- Pinion of a reduction set in a microscope's fine focus. Three sets lie inside a knob, on two parallel axes.
- Runs freely on a 3 mm steel pin or shaft, in grease.
- Datum: its lower end face. The mating wheel has 66 teeth of module 0.3, 20 degrees, lies within 0 to 3.5 mm, and its axis is 12.6 mm away.
- A brass wheel, 4.5 mm bore and 2.5 mm thick, must be fixed to it, concentric, with its lower face at 4 mm.
- The next part on the same axis begins at 7.6 mm; the wheel must not rub on it.
- Worst load: 130 N at the teeth, over 3.5 mm of width, when the knob is forced at a stop.
- 6,000 a year.

A centre distance of 12.6 mm with a 66-tooth wheel leaves 18 teeth, 6 mm over the tips. At 130 N the tooth root sees 130 / (3.5 x 0.3 x 0.31) = 400 MPa. That is beyond free-cutting brass, so the pinion is 42CrMo4 bar, bought quenched and tempered. It needs no hardening afterwards.

The teeth are 4 mm long. Above them a plain spigot of 4.53 mm takes the wheel by a press fit of 0.03 mm, and the ends of the teeth form its shoulder. The spigot is thinner than the tooth root, 4.65 mm, so the hob runs out over it freely. This is why wheel and pinion are separate pieces.

The spigot ends at 7.45 mm. It meets the next part before the wheel can, with 0.15 mm of end play. The 3.03 mm bore runs on the pin or shaft.

CAD program (build123d, mm):

```python
"""Small gear."""

from math import acos, cos, pi, radians, sin, tan
from build123d import *

CUT = Mode.SUBTRACT
EDGE = 0.3
TIGHT = 0.02
FINE_D = 3
FINE_M = 0.3
SMALL = 18
STUB_D = 4.5
GEAR_STEP = 3.8
TEETH_H = 4


def turned(z, outside, inside=(), edge=EDGE):
    """Revolves steps (diameter, up to z) that start at z; a pair of diameters is a cone. Outside corners are chamfered."""
    def steps(rows, z):
        for d, top in rows:
            d0, d1 = d if isinstance(d, tuple) else (d, d)
            yield from (Vector(d0 / 2, z), Vector(d1 / 2, top))
            z = top
    ring = [*steps(outside, z), *list(steps(inside or [(0, outside[-1][1])], z))[::-1]]
    ring, points = [p for p, q in zip(ring, ring[1:] + ring[:1]) if p != q], []
    for a, p, b in zip(ring[-1:] + ring, ring, ring[1:] + ring[:1]):
        u, v = (p - a).normalized(), (b - p).normalized()
        sharp = edge and p.X and u.cross(v).Z > 0.99 and min((p - a).length, (b - p).length) > 2.5 * edge
        points += [p - u * edge, p + v * edge] if sharp else [p]
    with BuildSketch(Plane.XZ) as section:
        Polygon(*points, align=None)
    revolve(section.sketch, Axis.Z)


def flank(m, teeth, backlash):
    """(radius, half the tooth's angle) from root to tip, 20 degrees pressure angle."""
    r, involute = m * teeth / 2, lambda a: tan(a) - a
    base = r * cos(radians(20))
    half = (pi * m - 2 * backlash) / (4 * r) + involute(radians(20))
    return [(q, half - involute(acos(min(1, base / q)))) for q in (r - 1.25 * m, r - 0.8 * m, r - 0.4 * m, r, r + m / 2, r + m)]


def cut_teeth(m, teeth, z, height, backlash=0.1):
    """Hobbed teeth, one of them on +x."""
    side = flank(m, teeth, m * backlash)
    tooth = [(q, -a) for q, a in side] + side[::-1]
    with BuildSketch(Plane.XY.offset(z)) as gaps:
        Circle(m * teeth)
        Polygon(*[(q * cos(a + 2 * pi * k / teeth), q * sin(a + 2 * pi * k / teeth)) for k in range(teeth) for q, a in tooth], align=None, mode=CUT)
    extrude(gaps.sketch, height, mode=CUT)


hole = FINE_D + 0.03

with BuildPart() as gear:
    top = 2 * GEAR_STEP - 0.15
    turned(0, [(FINE_M * (SMALL + 2), TEETH_H), (STUB_D + 1.5 * TIGHT, top)], [(hole, top)], 0.1)
    cut_teeth(FINE_M, SMALL, 0, TEETH_H)

result = gear.part
```
